- Holds a touchscreen beside a wheeled medical table, where a standing therapist can reach it.
- Heights are from the floor.
- Foot: the post stands against a vertical steel plate, 116 wide and 86 high, centred at 200 mm.
- Top: a swivelling head rests its 50 mm shoulder at 870 mm. Its spigot, 43.6 mm across and 40 mm long, hangs down inside and must turn without wobbling much.
- A friction screw M6 presses on the spigot 20 mm below the shoulder. It runs in a round boss, 12 mm across, a quarter turn from the foot plate.
- Two flat holders for hand controls surround the post at 760 and 785 mm; they are cut to suit it.
- Load: someone steadies himself on the screen with 300 N, sideways at 912 mm.
- The lower end must be closed against dirt.
- 150 a year.

A person leaning on the screen sets the load: 300 N at 669 mm above the foot plate's upper edge, or 201 N m. The push can come from any side, so a round tube is right, and the spigot needs a round bore anyway.

Drawn seamless tube of 50 mm with a 3 mm wall has a 44 mm bore, which gives the spigot 0.4 mm of play without machining. Ordinary welded tube won't do, since its inner seam can stand higher than that play. Seamless tube is sold as E235+N, which yields at 235 MPa like S235. The outside matches the head's shoulder. Its section modulus is about 4,900 mm³, so the stress is 41 MPa, low for S235.

The tube is sawn to 720 mm and runs from 150 to 870 mm, so the foot plate can be welded over its full height. The only other cut is a 12.2 mm hole, 20 mm below the top, into which the boss is welded. Since the wall is only 3 mm thick, the boss is what gives the friction screw enough thread. A stock cap closes the lower end. Powder coat finishes it after welding, with the top of the bore and the boss's thread plugged: a coat of 0.08 mm on the bore would take 0.16 mm of the spigot's play.

The model, in CadQuery:

```python
"""Screen post, upright. z = 0 is its lower end, 150 mm above the floor; the foot plate lies toward +x and the boss toward +y."""

import cadquery as cq

WELD_PLAY = 0.2
WELD_NUT_D = 12
MAST_D = 50
MAST_WALL = 3
MAST_Z = (150, 870)
HEAD_GROOVE = (39, 8, 20)


high = MAST_Z[1] - MAST_Z[0]
post = (
    cq.Workplane("XY")
    .circle(MAST_D / 2)
    .circle(MAST_D / 2 - MAST_WALL)
    .extrude(high)
)
nut_hole = (
    cq.Workplane("XZ", origin=(0, 0, high - HEAD_GROOVE[2]))
    .circle((WELD_NUT_D + WELD_PLAY) / 2)
    .extrude(-MAST_D)
)

result = post.cut(nut_hole)
```
